A drone's lagged silencers lie under its battery shelf. Each needs a cover that keeps their heat off what lies above and beside them.

Datum: the silencer's axis, and the front end of its lagging.
- Lagged body: 90 mm across, 300 mm long, about 115 °C outside. The metal beneath runs at 400 °C.
- Two bosses with M5 threads, 65 and 265 mm from the front, end 48 mm above the axis.
- Engine head: 54 mm to one side of the axis. A frame rail may be 57 mm to the other side.
- The cover rides on the engine and shakes with it at up to 7,000 rpm.
- It must leave the silencer's underside open to the air.
- Oil, petrol and rain.
- 80 a year.

An air gap does most of the work, so the cover is a thin channel held 3 mm off the lagging at the top and both sides. It is 97.2 mm wide outside, which leaves 5.4 mm to the engine head.

I choose 0.6 mm stainless 304. It stands the heat if the lagging fails, does not rust, and weighs only about 0.27 kg. Two bent lips stiffen the thin sheet against shaking. They reach 52 mm down from the top, just past the silencer's axis, and the lower half stays open.

The blank is laser-cut, 290 mm long, and bent twice. Neither bend needs a tool of its own. On the centreline, a 5.5 mm hole in front and a slot behind take M5 screws into the bosses, which also set the gap.

The slot leaves room for heat. Over the 200 mm between the bosses the silencer's metal grows about 1.3 mm at 400 °C and the cooler cover only about 0.3 mm, but two round holes would give just 0.5 mm of that 1 mm before the screws drag on the sheet. So the rear one is a slot 5.5 mm wide and 8 mm long, lying along the cover, which gives its screw 1.5 mm either way. It is cut with the blank.

The part in FreeCAD (millimetres):

```python
"""Heat shield. Lies on its back; fitted, its lips hang down beside the silencer.

X runs rearward along the silencer, from 125 mm behind the front end of its lagging. Y = 0 is over its axis.
Z = 0 is the cover's top face, 48.6 mm above the axis when fitted, and Z then points down.
"""

import math
import FreeCAD as App
import Part
from FreeCAD import Vector

CLEAR = {3: 3.4, 4: 4.5, 5: 5.5, 6: 6.6, 8: 9}  # ISO 273 clearance holes
SILENCER_D = 80
SILENCER_X = (-120, 170)
JACKET_T = 5
SHIELD_XS, SHIELD_T, SHIELD_GAP = (-60, 140), 0.6, 3
SHIELD_SLOT = 8  # length of the rear hole: the hot silencer grows 1 mm more than the cover between the screws

JACKET_D = SILENCER_D + 2 * JACKET_T

(front, rear), r = SILENCER_X, 2
half = JACKET_D / 2 + SHIELD_GAP - r
height, corner = 52, 4


def section(radius):
    """One side of the bent sheet, from the left lip's free edge to the right one's, with its bend radius."""
    y, z = half + radius, r + SHIELD_T
    k = radius * math.sqrt(0.5)
    p = [
        Vector(front, -y, height),
        Vector(front, -y, z),
        Vector(front, -half, z - radius),
        Vector(front, half, z - radius),
        Vector(front, y, z),
        Vector(front, y, height),
    ]
    edges = [
        Part.LineSegment(p[0], p[1]).toShape(),
        Part.Arc(p[1], Vector(front, -half - k, z - k), p[2]).toShape(),
        Part.LineSegment(p[2], p[3]).toShape(),
        Part.Arc(p[3], Vector(front, half + k, z - k), p[4]).toShape(),
        Part.LineSegment(p[4], p[5]).toShape(),
    ]
    return edges, p[0], p[-1]


outer, outer_left, outer_right = section(r + SHIELD_T)
inner, inner_left, inner_right = section(r)
right_edge = Part.LineSegment(outer_right, inner_right).toShape()
left_edge = Part.LineSegment(inner_left, outer_left).toShape()
profile = Part.Wire(outer + [right_edge] + inner[::-1] + [left_edge])
shield = Part.Face(profile).extrude(Vector(rear - front, 0, 0))

# Free corners of the lips
corners = [
    e for e in shield.Edges
    if abs(e.CenterOfMass.z - height) < 1e-4
    and min(abs(e.CenterOfMass.x - front), abs(e.CenterOfMass.x - rear)) < 1e-4
]
shield = shield.makeFillet(corner, corners)

hole = Part.makeCylinder(CLEAR[5] / 2, SHIELD_T, Vector(SHIELD_XS[0], 0, 0))
slot = Part.makeBox(SHIELD_SLOT, CLEAR[5], SHIELD_T, Vector(SHIELD_XS[1] - SHIELD_SLOT / 2, -CLEAR[5] / 2, 0))
upright = [e for e in slot.Edges if e.BoundBox.ZLength > SHIELD_T / 2]
slot = slot.makeFillet(CLEAR[5] / 2 - 0.01, upright)
shield = shield.cut(hole).cut(slot)

result = shield
Part.show(result)
```
